Under a quadcopter's nose, one bracket at each side carries a 6 g camera pod that is tilted by hand from level to straight down and must stay where it is put, also in a 5 g landing. In mm from the tilt axis and the bracket's inner face, the pod's pivot is 4.35 across for 1.4, then 3 across to a depth of 3.1, with an O-ring of 1 mm section on the thin part, and on the left side only a lug 1.6 thick, 4.4 to 7.4 from the axis, reaches 2 in, pointing down when the camera is level, with its rear face in line with the axis, and backward when it looks down. The body's flat underside lies 16 above the axis, with two 1.4 screws coming down through it 6.2 ahead and behind, 1.7 in; 200,000 brackets a year.

One shape for both sides saves a mould, and only the left bracket meets a lug. So both carry the same two stop ribs, which do nothing on the right. They stand at right angles and catch the lug at level and at straight down.

The pivot runs in a blind 4.6 mm bore. Round the 3 mm stub that leaves 0.8 mm for the 1 mm O-ring, which is squeezed by a fifth and gives the friction. In a 5 g landing the 6 g pod, with its mass at most 10 mm off the axis, turns with about 3 mN m; I expect about 9 from the rings, to be tested.

The bracket is an ABS shell 4.6 mm thick with 1.2 mm walls, open toward the pod, so bore, ribs and bosses all draw one way. The screw holes are the exception. They run down from the top face, 4.6 mm deep, and one slide forms both.

The model, in FreeCAD:

```python
"""Camera cheek. Its origin is on the tilt axis; +z points away from the pod and +y up."""

from math import radians, sin, tan

import FreeCAD as App
import Part
from FreeCAD import Vector

SMALL_PILOT = 1.1
BOSS_D = 3.2
RIB = 1.2
LEAD_IN = 0.3
CHIN_Z = 41.5
CAMERA_AT = (0, -60, 25.5)
CAMERA_WALL = 1.2
CHEEK_T = 4.6
CHEEK_R = 9.5
CHEEK_BORE = 4.6
CHEEK_SCREW = 6.2
TILT_LUG = 1.6


def slope(angle):
    return tan(radians(angle))


def pin(d, z0, z1, draft=0.5):
    """A boss or core pin that grows from z0 and is d across at its free end z1."""
    height = abs(z1 - z0)
    base, way = Vector(0, 0, z0), Vector(0, 0, 1 if z1 > z0 else -1)
    if not draft:
        return Part.makeCylinder(d / 2, height, base, way)
    return Part.makeCone(d / 2 + height * slope(draft), d / 2, height, base, way)


def mouth(d, z, way):
    """The lead-in of a bore that runs up (way 1) or down from z."""
    return pin(d - 0.2, z - 0.1 * way, z + (LEAD_IN + 0.1) * way, 45)


def rounded(corners, z, inset=0):
    """A convex wire at height z with corners (u, v, radius), counter-clockwise, whose outline is moved in by inset."""
    points, ends = [Vector(u, v, z) for u, v, _ in corners], []
    for k, p in enumerate(points):
        back = (points[k - 1] - p).normalize()
        on = (points[(k + 1) % len(points)] - p).normalize()
        half, into = back.getAngle(on) / 2, (back + on).normalize()
        p = p + into * (inset / sin(half))
        if corners[k][2]:
            r = corners[k][2] - inset
            ends.append([p + back * (r / tan(half)), p + into * (r / sin(half) - r), p + on * (r / tan(half))])
        else:
            ends.append([p])
    edges = []
    for arc, following in zip(ends, ends[1:] + ends[:1]):
        if len(arc) > 1:
            edges.append(Part.Arc(*arc).toShape())
        edges.append(Part.LineSegment(arc[-1], following[0]).toShape())
    return Part.Wire(edges)


def prism(corners, z0, z1, draft=0.5, inset=0):
    """A pad or pocket that grows from z0 and has this outline at its free end z1."""
    root = rounded(corners, z0, inset - abs(z1 - z0) * slope(draft))
    return Part.makeLoft([root, rounded(corners, z1, inset)], True, True)


def rib(x0, x1, y0, y1, z0, z1):
    """The same, with a rectangle for its outline."""
    (x0, x1), (y0, y1) = sorted((x0, x1)), sorted((y0, y1))
    return prism([(x0, y0, 0), (x1, y0, 0), (x1, y1, 0), (x0, y1, 0)], z0, z1)


def cheek_form(inset):
    r, top = CHEEK_R - 0.1, CHIN_Z - CAMERA_AT[2]
    return prism([(-r, -r, r - 0.5), (r, -r, r - 0.5), (r, top, 0), (-r, top, 0)], -inset, CHEEK_T - inset, 0.6, inset)


def cheek_pilots():
    top = CHIN_Z - CAMERA_AT[2]
    return [
        Part.makeCylinder(SMALL_PILOT / 2, 5.6, Vector(x, top + 1, BOSS_D / 2 + 0.1), Vector(0, -1, 0))
        for x in (-CHEEK_SCREW, CHEEK_SCREW)
    ]


top, floor = CHIN_Z - CAMERA_AT[2], CHEEK_T - 0.5
cheek = cheek_form(0)
rim = [e for e in cheek.Edges if e.BoundBox.ZMin > CHEEK_T - 0.01 and e.CenterOfMass.y < top - 1]
cheek = cheek.makeFillet(1, rim)
cheek = cheek.cut(cheek_form(CAMERA_WALL))

adds = [
    pin(CHEEK_BORE + 2.6, floor, 0),  # bearing
    rib(-TILT_LUG - 0.04 - RIB, -TILT_LUG - 0.04, 0.9 - CHEEK_R, -2, floor, 0),  # stops of the tilt
    rib(2.8, CHEEK_R - 0.7, 0.04, 0.04 + RIB, floor, 0),
]
for side in (1, -1):  # screw bosses
    adds.append(rib(side * (CHEEK_SCREW - BOSS_D / 2), side * (CHEEK_R - 0.7), top - 5.6, top - 0.5, floor, 0))
for shape in adds:
    cheek = cheek.fuse(shape).removeSplitter()

for tool in [pin(CHEEK_BORE, -1, CHEEK_T - CAMERA_WALL, 0), mouth(CHEEK_BORE, 0, 1)] + cheek_pilots():
    cheek = cheek.cut(tool)

result = cheek
Part.show(result)
```
